An overhead hoist lifts our wafer pod by this part. Take the centre of its underside as datum, with y toward the pod's door.

- **Hoist (SEMI E47.1):** fingers go under a 142 mm square. A plug centres in a 45 degree cone, 35 mm across at the underside and open above. The edges carry 90 degree notches, 6 mm deep: rear at x 0 and 50, front at x 0 and −30, right at y 0 and −30, left at y 0, 30 and −50. The hoist leaves 10 mm above the underside.
- **Pod roof:** four bosses at (±45, ±48), tops 13.5 mm below the underside, take 4.2 mm thread-forming screws with 8 mm heads, driven from above. A hollow post on the axis, 18 mm across, ends 9.7 mm below. On each side a rib, 1.9 mm thick, joins the two bosses along x = ±45 and ends 13.7 mm below.

It must carry 240 N upward, conduct static away, and drain after washing at 70 °C. We need 20,000 a year.

The hoist needs a flat underside at a fixed height, so the part is a shallow tray, 7.5 mm high, with its flat face down. Carbon-filled polycarbonate is stiff, dissipative and safe at 70 °C. The mould parts at the underside, where the square is a full 142 mm; the edges draft inward above.

A solid plate this thick would sink, so the top is cored out, leaving a 3 mm floor, a 3 mm rim and eight 2 mm ribs that run out from the cone. Each pocket would hold wash water, so each has a 4 mm hole, as does the cone. The cone's hole drains into the hollow post below.

Four cups, 13 mm across, reach down to the bosses. Screw heads sit deep inside them on 3 mm seats; these cups do not drain and must be blown dry. Each screw takes 240/4 = 60 N. The cone ends 0.2 mm above the middle post, and a 3 mm web on each side, 20 mm long, ends 0.2 mm above the roof's rib, so the four bosses alone set the height. If the plate is pressed down, post and ribs prop it.

The model, in CadQuery:

```python
"""Robotic flange. Here z = 0 is the pod's foot; the brief's datum, the centre of the underside, is at z = 329.5."""

import math
import cadquery as cq

DRAFT = 1


def both(*places):
    """These places, and their mirror images across x = 0."""
    return [(side * x, y) for x, y in places for side in (1, -1)]


DATUM = -1.5
FLANGE, FLANGE_TOP, FLANGE_UNDER, FLANGE_CHAMFER = 142, 337, DATUM + 331, 7
CONE_D, CONE_WALL, DRAIN_D = 35, 4.5, 4  # the 45 degree cone, across at the flange's underside
NOTCH, ORIENTING_NOTCHES = 6, {0: [50], 90: [-30], 180: [30], 270: [-30, 50]}
TAP_CLEAR = 4.6
TAP_HEAD_ROOM = 8.8
TAP_SEAT = 3
CUP_D = 13
RIB_Y = 48
POST_X = 45
FLANGE_POSTS, POST_Z, CONE_Z = both((POST_X, -RIB_Y), (POST_X, RIB_Y)), 316, 320
PLATE = 3


def posts(places, d, start, end):
    """Round bosses or cored holes: d across at start, narrowing toward end."""
    high = abs(end - start)
    post = cq.Solid.makeCone(
        d / 2,
        d / 2 - high * math.tan(math.radians(DRAFT)),
        high,
        cq.Vector(0, 0, start),
        cq.Vector(0, 0, 1 if end > start else -1),
    )
    return cq.Workplane("XY").pushPoints(places).eachpoint(lambda loc: post.moved(loc))


def holes(places, d, start, end):
    return cq.Workplane("XY", origin=(0, 0, start)).pushPoints(places).circle(d / 2).extrude(end - start)


def pads(outlines, start, end):
    """Pads or pockets: these outlines at start, narrowing toward end."""
    inset = abs(end - start) * math.tan(math.radians(DRAFT))
    solids = []
    for outline in outlines:
        narrowed = outline.offset2D(-inset, "intersection")[0]
        solids.append(
            cq.Solid.makeLoft([
                outline.translate(cq.Vector(0, 0, start)),
                narrowed.translate(cq.Vector(0, 0, end)),
            ])
        )
    return cq.Workplane("XY").newObject(solids)


def turned(*profile):
    return cq.Workplane("XZ").polyline(profile).close().revolve(360, (0, 0, 0), (0, 1, 0))


def make_flange():
    half, plate = FLANGE / 2, FLANGE_UNDER + PLATE
    notches = [
        cq.Location((0, 0, 0), (0, 0, 1), a) * cq.Location((x, -half, 0))
        for a, xs in ORIENTING_NOTCHES.items()
        for x in (0, *xs)
    ]
    plan = (
        cq.Sketch()
        .rect(FLANGE, FLANGE)
        .vertices()
        .chamfer(FLANGE_CHAMFER)
        .reset()
        .push(notches)
        .regularPolygon(NOTCH, 4, mode="s")
        .reset()
    )
    flange = (
        cq.Workplane("XY", origin=(0, 0, FLANGE_UNDER))
        .placeSketch(plan)
        .extrude(FLANGE_TOP - FLANGE_UNDER, taper=DRAFT)
    )

    # The top is cored out between a rim and eight ribs
    rim = plan.faces().val().outerWire().offset2D(-PLATE, "intersection")[0]
    core = cq.Sketch().face(rim)
    for angle in (0, 45, 90, 135):
        core = core.rect(2 * FLANGE, 2, angle=angle, mode="s")
    pockets = [face.outerWire() for face in core.faces().vals()]
    flange = flange.cut(pads(pockets, FLANGE_TOP, plate))

    # The cone for the hoist's centring plug; it and each pocket drain through a hole
    r, up, down = CONE_D / 2, FLANGE_TOP - FLANGE_UNDER, FLANGE_UNDER - CONE_Z
    flange = flange.union(turned(
        (0, CONE_Z),
        (r + CONE_WALL - down, CONE_Z),
        (r + CONE_WALL, FLANGE_UNDER),
        (r + up + 1.6, FLANGE_UNDER),
        (r + up + 1.5, FLANGE_TOP),
        (0, FLANGE_TOP),
    ))
    flange = flange.cut(turned(
        (0, CONE_Z + PLATE),
        (r + PLATE - down, CONE_Z + PLATE),
        (r + up, FLANGE_TOP),
        (0, FLANGE_TOP),
    ))
    drains = (
        cq.Workplane("XY", origin=(0, 0, FLANGE_UNDER))
        .polarArray(half / 2, 22.5, 360, 8)
        .circle(DRAIN_D / 2)
        .extrude(up)
    )
    flange = flange.cut(drains).cut(holes([(0, 0)], DRAIN_D, CONE_Z, FLANGE_UNDER))

    webs = cq.Workplane("XY").pushPoints(both((POST_X, 0))).rect(PLATE, 20).vals()
    return (
        flange
        .union(posts(FLANGE_POSTS, CUP_D, FLANGE_UNDER, POST_Z))
        .union(pads(webs, FLANGE_UNDER, POST_Z))
        .union(posts(FLANGE_POSTS, CUP_D, FLANGE_UNDER, FLANGE_TOP))
        .cut(posts(FLANGE_POSTS, TAP_HEAD_ROOM + 0.2, FLANGE_TOP, POST_Z + TAP_SEAT))
        .cut(holes(FLANGE_POSTS, TAP_CLEAR, POST_Z, FLANGE_UNDER))
    )


result = make_flange()
```
